Inside a water purifier, drips must collect where a sensor can feel them. Design the catcher that lies on the steel deck under pump and valves.

Datum: deck surface z 0, mid-width x 0, housing seam y 0. Free room: x ±108, y 8 to 188.

M4 screws come up through the deck at (−77, 160), (−59, 160), (39, 160), (57, 160), (−77, 50), (−59, 50) and, for the sensor, (10, 158). What they hold must stand at z 6. The sensor's two contacts, 8 mm to the left and right of its screw, reach 3.1 mm below that. Pump mounts, 15 mm across and 15 high, stand on the deck at x −38 and 28, y 65 and 115. Nuts 7.9 mm across and 2 high sit at (±92, 168).

A drain spout 17 mm wide enters over the front edge at x 0. Its underside is at z 12.5 and it ends at y 16. Clean water, 2 to 35 °C. 2,000 a year.

Thirteen things pass through this tray, so each hole gets a collar that keeps the water in. With so many collars, injection moulding in ABS is the plain choice, and all of them draw upward with the rim.

The tray is 206 × 175 mm with a 2.5 mm floor. Its rim is 11 mm high and passes 1.5 mm under the spout, which ends inside it. The seven screw collars rise to 6 mm and double as the seats for valves, reducer and sensor. The open collars round pump mounts and nuts, with 16 and 9 mm holes, rise to 10 mm.

The sensor's contacts end 0.4 mm above the floor. Spread over about 32,000 mm² that would be 13 ml on a level bench, but water on bare ABS stands in puddles about 3 mm deep. A leak beside the sensor shows after a few millilitres, one at the front perhaps only near 100 ml. Through open collars of 5 mm, level water would start to spill at about 80 ml, so a leak could escape unfelt; at 10 mm they hold back about 240 ml.

The floor is flat, and a leaning bench makes this worse. Open collars of 5 mm would stand only 2.5 mm above the floor. From the sensor's right contact to the far edge of the left nut's hole is 114 mm, so at a lean of (2.5 − 0.4) / 114, about 1°, water would run out there before it wets both contacts. That is why the six open collars rise to 10 mm, which the 15 mm pump mounts leave room for. Even with 3 mm of water needed at the sensor, the pan bears a lean of about 1.7°: (7.5 − 3) / 114 allows 2.3° at the nut, but the rim's front left corner is 184 mm from the right contact, and (8.5 − 3) / 184 allows only 1.7°. The screw collars end 3.5 mm above the floor, so on a leaning bench they can stand under water. What they carry covers them but does not seal them: each seat gets a bead of neutral silicone before its screw is tightened.

The collar at (28, 115) stands 4 mm above the right valve's seats, in the way of that valve when it slides in level from the front to put its rear port through the chassis. Whoever plans the assembly is asked to have the valve's front tipped up by about 5° until the port is in.

CAD program (OpenSCAD, mm):

```openscad
// Drip pan. Its flat floor holds leaks for the sensor to feel; each hole has a collar.
// The deck's surface, z 0 in the brief, is at z = 14 here.

$fn = 96;
eps = 0.01;

SIDES = [-1, 1];
SHELL = 2.5;
SHEET = 2;
FLOOR_Z = 12;
DECK = FLOOR_Z + SHEET;
REAR_FEET = [for (s = SIDES) [s * 92, 168]];
FEED_X = -68;
RINSE_X = 48;
VALVE_Y = 160;
REDUCER_AT = [FEED_X, 50];
PUMP_AT = [-5, 90];
LEAK_AT = [10, 158];
PAN = [206, 175, 11];
PAN_Y = 97.5;
STAND = DECK + 6;  // valves, reducer and leak sensor stand on the pan's bosses, each sealed with silicone
OPEN_TOP = DECK + 10;  // collars round pump mounts and nuts: water must reach the sensor before it spills here
PUMP_FEET = [for (s = SIDES, t = SIDES) [s * 33, t * 25]];
CORNER_R = 12;
DRAFT = 1;

PUMP_HOLES = [for (foot = PUMP_FEET) PUMP_AT + foot];
FLOOR_SCREWS = [
    for (at = [[FEED_X, VALVE_Y], [RINSE_X, VALVE_Y], REDUCER_AT], s = SIDES) at + [s * 9, 0],
    LEAK_AT
];

// position, hole diameter, top of the collar
PAN_HOLES = [
    for (p = FLOOR_SCREWS) [p, 4.5, STAND],
    for (p = PUMP_HOLES) [p, 16, OPEN_TOP],
    for (p = REAR_FEET) [p, 9, OPEN_TOP]
];

// A round peg or hole, which narrows by its draft.
module peg(p, z, d, length, draft = 0) {
    translate([p.x, p.y, z])
        cylinder(h = length, r1 = d / 2, r2 = d / 2 - length * tan(draft));
}

module pan_body(inset = 0, past = 0) {
    translate([0, PAN_Y, DECK + inset])
        hull()
            for (sx = SIDES, sy = SIDES)
                peg([sx * (PAN.x / 2 - CORNER_R), sy * (PAN.y / 2 - CORNER_R)], 0,
                    2 * (CORNER_R - inset), PAN.z - inset + past, -DRAFT);
}

module pan_holes() {
    for (hole = PAN_HOLES)
        peg(hole[0], DECK - eps, hole[1] - 2 * eps * tan(DRAFT), PAN.z + eps, -DRAFT);
}

module pan() {
    difference() {
        union() {
            difference() {
                pan_body();
                pan_body(SHELL, 1);
            }
            for (hole = PAN_HOLES)
                peg(hole[0], DECK + 1, hole[1] + 4.4, hole[2] - DECK - 1, DRAFT);
        }
        pan_holes();
    }
}

pan();
```
